This upright, one per truck and 100 a year, carries half of a 25 kg sensor gantry whose underside is 1,900 mm above the floor, and must keep a navigation scanner up there from shaking. It stands on a chassis rail at 160 mm, between a partition behind it, which is joined to it up to 924 mm, and the plane of a front panel 80 mm further forward; a cross member meets its inner side, 370 mm from the truck's centreline and 930 to 1,030 mm up, and the truck ends at 445 mm. The panel needs M6 fixings 400 mm from the centreline at heights of 220, 560 and 900 mm, a number sign needs two on the inner side, 36 mm apart at 1,528 mm, and a sensor lead with an M12 plug must enter at 760 mm and leave at the top.

Stiffness matters here, not strength. Above the partition the post stands free for 976 mm. Rectangular tube of 80 by 60 by 4 mm resists fore-and-aft bending with 3EI/L³ = 610 N/mm; with about 14 kg at the top it sways at some 33 Hz, well above the slow rocking of the truck. The 80 mm side fills the space between partition and panel.

Tube also hides the lead, which enters through a 25 mm hole with a grommet and leaves by the open top.

I saw it from S235 tube to 1,740 mm; it needs no better steel, and it welds to rail and gantry. A 4 mm wall holds only four turns of an M6 thread, so the five fixings are holes for countersunk rivet nuts. They are drilled after welding, so that shrinkage does not spoil the panel's pattern.

The model, in build123d:

```python
"""Far post.

The origin is the middle of the tube's foot, 160 mm above the floor and 400 mm from the truck's centreline.
X points forward, Z up, and the inner side faces -Y.
"""

from build123d import *

RIVET_NUT_D = 9
RIVET_NUT_HEAD = 10
SIDES = (-1, 1)  # near, far
AFT = (-1, 0, 0)
DECK_Z = 160
POST_X = -620
FRONT_X = -540
PANEL_SCREW_Z = (220, 560, 900)
POST_W, POST_WALL, POST_R, POST_TOP = 60, 4, 6, 1900
POST_D = FRONT_X - POST_X
SIGN_SCREW_Z = 1528
POST_PORT_Z, SIGN_PORT_Z, SMALL_PORT_D = 760, 1720, 25


def rod(d, start, end, at=((0, 0),), plane=Plane.XY, mode=Mode.ADD):
    """Cylinders square to a plane, at points of that plane."""
    with Locations(*[plane * Pos(u, v, (start + end) / 2) for u, v in at]):
        Cylinder(d / 2, abs(end - start), mode=mode)


def bore(d, start, end, at=((0, 0),), plane=Plane.XY):
    rod(d, start, end, at, plane, Mode.SUBTRACT)


def hole(at, along, d, depth, blind=False, **more):
    """A drilled hole; with tap=M it is drawn at the thread's major diameter, with sink=D it is countersunk."""
    return dict(at=tuple(at), along=tuple(along), d=d, depth=depth, blind=blind, **more)


def nut_hole(at, along, wall):
    """For a rivet nut, where the wall is too thin to tap."""
    return hole(at, along, RIVET_NUT_D, wall, sink=RIVET_NUT_HEAD)


def drill(holes):
    for h in holes:
        mouth = Plane(h["at"], z_dir=h["along"])
        bore(h.get("ream", h["d"]), -2, h["depth"], plane=mouth)
        if "tap" in h:
            bore(h["tap"], -2, h["tap_depth"], plane=mouth)
        if h["blind"]:
            with Locations(mouth.offset(h["depth"])):
                Cone(h["d"] / 2, 0, 0.3 * h["d"], align=(Align.CENTER, Align.CENTER, Align.MIN), mode=Mode.SUBTRACT)
        if "sink" in h:
            with Locations(mouth):
                Cone(h["sink"] / 2, 0, h["sink"] / 2, align=(Align.CENTER, Align.CENTER, Align.MIN), mode=Mode.SUBTRACT)


def tube_section(w, h, wall, r):
    with BuildSketch() as section:
        RectangleRounded(w, h, r)
        RectangleRounded(w - 2 * wall, h - 2 * wall, r - wall, mode=Mode.SUBTRACT)
    return section.sketch


def post_holes(s):
    inner, out = -s * POST_W / 2, (0, s, 0)
    holes = [nut_hole((POST_D / 2, 0, z - DECK_Z), AFT, POST_WALL) for z in PANEL_SCREW_Z]
    holes += [nut_hole((a * 18, inner, SIGN_SCREW_Z - DECK_Z), out, POST_WALL) for a in SIDES]
    holes += [hole((0, inner, POST_PORT_Z - DECK_Z), out, SMALL_PORT_D, POST_WALL)]
    return holes + [hole((0, inner, SIGN_PORT_Z - DECK_Z), out, 16, POST_WALL)] * (s < 0)


s = 1

with BuildPart() as part:
    extrude(tube_section(POST_D, POST_W, POST_WALL, POST_R), POST_TOP - DECK_Z)
    drill(post_holes(s))

result = part.part
```
